We need the upper half of an instrument case. It comes off for service and has to keep out loose screws that are left on top.

Measure from the centre of the case's rear edge, on its underside: x right, y forward, z up.

The lower shell is 255 mm wide, 240 mm deep, with 12 mm outer corner radii, and ends at z 20. The cover continues its outline. Inside, two rails with outer faces 251 mm apart reach up to z 42, with M3 threads at y 31, 120 and 209, z 35. End panels reach z 67.5, with 9.5 mm corner radii. The shelf above leaves room up to z 81. An earth lead ends on a clinched M4 stud, 4 mm shank, under the top at (100, 130).

The lower shell carries about 0.08 mm of paint, and the rails' positions scatter by some tenths. Yearly need: 300.

Between rails 251 mm apart and a lower shell 255 mm wide there is room for a 2 mm wall, so the cover is one folded channel of 2 mm aluminium 5052-H32, powder-coated. The top has no opening except the stud hole, which the stud fills, so nothing can drop in.

The top's outer face is at z 70. That puts the inner face at 68, 0.5 mm above the end panels, and well below the shelf. The side walls start at z 20.2: two painted edges take 0.16 mm of that 0.2 mm seam.

The six screw holes are 4 mm for M3, giving 0.5 mm of play all round. A folded channel never has its two hole rows exactly where the rails want them, and a 5.6 mm screw head still covers the hole. The outer corners have the same 12 mm radius as the lower shell.

The model, in CadQuery:

```python
"""Cover."""

import cadquery as cq

WIDTH, DEPTH, HEIGHT = 255, 240, 70
SHEET, CORNER, SEAM, SEAM_GAP = 2, 12, 20, 0.2  # two coats of powder fill the gap
SIDE_Y = (31, 120, 209)
COVER_SCREW_Z = 35
M3_LOOSE = 4
STUD_D = 4
COVER_STUD = (100, 130)
low = SEAM + SEAM_GAP
high = HEIGHT
screw_z = COVER_SCREW_Z
screw_hole = M3_LOOSE
studs = [COVER_STUD]

inside = (
    cq.Workplane("XY", origin=(0, 0, low))
    .box(WIDTH - 2 * SHEET, DEPTH, high - SHEET - low, centered=(True, False, False))
    .edges("|Y and >Z")
    .fillet(CORNER - SHEET)
)
side_holes = (
    cq.Workplane("YZ")
    .pushPoints([(y, screw_z) for y in SIDE_Y])
    .circle(screw_hole / 2)
    .extrude(WIDTH, both=True)
)
stud_holes = cq.Workplane("XY").pushPoints(studs).circle(STUD_D / 2).extrude(2 * HEIGHT)

wall = (
    cq.Workplane("XY", origin=(0, 0, low))
    .box(WIDTH, DEPTH, high - low, centered=(True, False, False))
    .edges("|Y and >Z")
    .fillet(CORNER)
    .cut(inside)
    .cut(side_holes)
    .cut(stud_holes)
)

result = wall
```
